This head closes the front of an underwater grabber's motor housing, passes its push rod and carries two jaws. Datum: the housing's mouth, forward positive.

- Housing: 34.925 mm outside; M31 × 1 thread 7 mm deep, then a 28.7 mm bore to 17 mm.
- Rod: 5.96 mm, sliding 7 mm. With the jaws shut, its thicker front end, of 9.525 mm, starts at 18 mm, and a 4 × 8 mm cross pin stands at 29.5 mm. The pin is pressed in and must not be able to work out.
- A 10.5 mm nut on the rod must stop when its face reaches −8 mm, with up to 600 N.
- Jaws: 9.53 mm thick, on 4 mm pins at 33 mm, 11 mm to either side. Each pin carries up to 400 N, and its head and E-clip need 20 mm between outer faces.
- Dry inside against 3.07 MPa, in silty salt water. 60 a year.

One turned piece does all four jobs, so that rod, seals and jaws share an axis. It is 6061-T6, hard anodised because the rod slides in it.

The rear is a plug: M31 × 1, a 28.6 mm land and a 2 mm O-ring. Inside, an 11.5 mm pocket ends at −8 mm, and its floor stops the nut.

The rod runs in a 6 mm bore 25 mm long. Two 1.5 mm rings sit in 8.4 mm grooves within it; each has 1.22 mm of room, a squeeze of 19%. The second backs up the first against silt.

In front, a slot 9.9 mm wide from 17 mm on takes the jaws. Its walls also keep the 8 mm cross pin from falling out. Flats 20 mm apart leave walls 5 mm thick, so a jaw pin bears on them with 400 / (2 × 5 × 4) = 10 MPa.

CAD program (FreeCAD, mm):

```python
"""Grabber head. Guides the push rod and seals it with two rings, stops its nut, and holds the jaws in a clevis, whose walls shut in the rod's cross pin."""

import FreeCAD as App
import Part
from FreeCAD import Vector

SPIGOT_PLAY = 0.1
CAN_D = 34.925
CAN_THREAD = 31
CAN_THREAD_L = 7
CAN_SEAL_D = 28.7
CAN_SPIGOT_L = 16
CAN_GROOVE_AT = 11
CAN_GROOVE = (25.5, 2.65)
NUT_D = 10.5
NUT_STOP_Z = -8
ROD_D = 6
ROD_GROOVES = (-3, 1)
ROD_GROOVE = (8.4, 2)
HEAD_L, HEAD_FLAT, CLEVIS_Z, CLEVIS_W = 42, 20, 17, 9.9
JAW_PIVOT_X = 11
JAW_PIVOT_Z = 33
JAW_PIN = 4
DOWN_UP = (-1, 1)


def turned(profile):
    """The section for a revolve about z, from (radius, z) corners."""
    points = [Vector(r, 0, z) for r, z in profile]
    return Part.Face(Part.makePolygon(points + points[:1]))


def revolve(section):
    return section.revolve(Vector(0, 0, 0), Vector(0, 0, 1), 360)


def bore(d, z0, z1):
    return Part.makeCylinder(d / 2, z1 - z0, Vector(0, 0, z0))


def drill(d, depth, spots):
    """Holes from each (point, way in)."""
    return [Part.makeCylinder(d / 2, depth, Vector(*point), Vector(*way)) for point, way in spots]


def groove(size, z0):
    """An O-ring groove of (root diameter, width), from z0 up."""
    root, width = size
    return revolve(turned([(root / 2, z0), (root / 2 + 8, z0), (root / 2 + 8, z0 + width), (root / 2, z0 + width)]))


def screw_spigot(thread, thread_l, seal, length):
    """The plug for a threaded mouth with a sealing bore behind it, from its shoulder (z = 0) to its end; a relief lies under the shoulder."""
    land = (seal - SPIGOT_PLAY) / 2
    return [(thread / 2 - 0.8, 0), (thread / 2 - 0.8, -2), (thread / 2, -2), (thread / 2, 1 - thread_l), (land, -thread_l), (land, 0.8 - length), (land - 0.4, -length)]


CAN_SPIGOT = screw_spigot(CAN_THREAD, CAN_THREAD_L, CAN_SEAL_D, CAN_SPIGOT_L)
NUT_ROOM = NUT_D + 1


def can_plug(length, edge, hole):
    plug = revolve(turned([(hole / 2, length), (CAN_D / 2 - edge, length), (CAN_D / 2, length - edge), (CAN_D / 2, 0), *CAN_SPIGOT, (hole / 2, -CAN_SPIGOT_L)]))
    return plug.cut(groove(CAN_GROOVE, -CAN_GROOVE_AT - CAN_GROOVE[1]))


HEAD_FLAT_Z = CLEVIS_Z + 4
HEAD_HOLES = [(x, JAW_PIVOT_Z) for x in (-JAW_PIVOT_X, JAW_PIVOT_X)]

head = can_plug(HEAD_L, 2, ROD_D)
head = head.cut(Part.makeBox(2 * CAN_D, CLEVIS_W, HEAD_L, Vector(-CAN_D, -CLEVIS_W / 2, CLEVIS_Z)))
for sy in DOWN_UP:
    y = sy * (HEAD_FLAT + CAN_D) / 2
    head = head.cut(Part.makeBox(2 * CAN_D, CAN_D, HEAD_L, Vector(-CAN_D, y - CAN_D / 2, HEAD_FLAT_Z)))
for hole in drill(JAW_PIN, HEAD_FLAT, [((x, HEAD_FLAT / 2, z), (0, -1, 0)) for x, z in HEAD_HOLES]):
    head = head.cut(hole)
head = head.cut(bore(NUT_ROOM, -CAN_SPIGOT_L, NUT_STOP_Z))
for z in ROD_GROOVES:
    head = head.cut(bore(ROD_GROOVE[0], z - ROD_GROOVE[1] / 2, z + ROD_GROOVE[1] / 2))

result = head.removeSplitter()
Part.show(result)
```
